A spraying aircraft stands on four splayed legs. Each leg plugs into a short tube socket that is butt-welded under a rail, and that weld should not carry the leg's sideways bending alone. This part helps it.

- Datum: the point where the socket's axis meets the rail's underside.
- The rail is a level aluminium box tube, 40 mm wide and 25 mm high, and runs 270 mm inward to the next leg.
- The socket is aluminium 6061, 35 mm outside, 2.4 mm wall and 85 mm long. It leans 24° from vertical, outward on the diagonal between the rail's direction and the square to it.
- The foot is 521 mm down the axis. A hard landing pushes it up with 610 N, which bends the leg by 91 N m along the rail.
- The same part must fit left and right corners.
- Outdoors, with farm chemicals.
- 24,000 a year.

The leg wants to swing outward, so the inner corner between rail and socket is in tension. A flat triangle there carries the load past the butt weld. I lay it in the plane that holds both the socket's axis and the rail's direction. It then needs no bend, and turned over it fits the opposite hand.

It is blanked from 4 mm 5052-H32, which welds well to the neighbours. One edge runs 72 mm along the rail. The other follows the socket for 81 mm, sloped to its lean. If the rail edge took all 91 N m alone, the stress would be 91,000 / (4 × 72² / 6) = 26 MPa, which leaves room for the softening beside a weld.

The plane leans, so the top edge starts 0.6 mm low to let the plate's thickness clear the rail. The free tips are blunt, with 3 mm radii, so the weld does not end on a sharp point.

The part in FreeCAD (millimetres):

```python
"""Leg gusset. Leads the leg's sideways bending past the socket's butt weld into the end rail."""

import math
import FreeCAD as App
import Part
from FreeCAD import Vector


def sin(degrees):
    return math.sin(math.radians(degrees))


def cos(degrees):
    return math.cos(math.radians(degrees))


def tan(degrees):
    return math.tan(math.radians(degrees))


SPLAY = 24
LEG_RAKE = math.degrees(math.asin(sin(SPLAY) * sin(45)))  # the socket's lean in the gusset's plane, from square to the rail
LEG_SOCKET_D = 35
GUSSET = (90, 78, 4)


def gusset_outline():
    """x runs inward under the end rail and y down the plate, from the top of the leg's axis. That point lies halfway through the thickness, at z = 2."""
    (reach, down, t), r = GUSSET, LEG_SOCKET_D / 2
    top = t / 2 * tan(SPLAY) * sin(45)
    upper, lower = (r / cos(LEG_RAKE) - y * tan(LEG_RAKE) for y in (top, down))
    return [Vector(upper, top), Vector(reach, top), Vector(reach, 6), Vector(lower + 6, down + 2), Vector(lower, down)]


points = gusset_outline()
gusset = Part.Face(Part.makePolygon([*points, points[0]])).extrude(Vector(0, 0, GUSSET[2]))

# Round the two corners at the ends of the long free edge
middles = [p + Vector(0, 0, GUSSET[2] / 2) for p in points[2:4]]
corners = [e for e in gusset.Edges if any(e.CenterOfMass.distanceToPoint(m) < 0.01 for m in middles)]
gusset = gusset.makeFillet(3, corners)

result = gusset
Part.show(result)
```
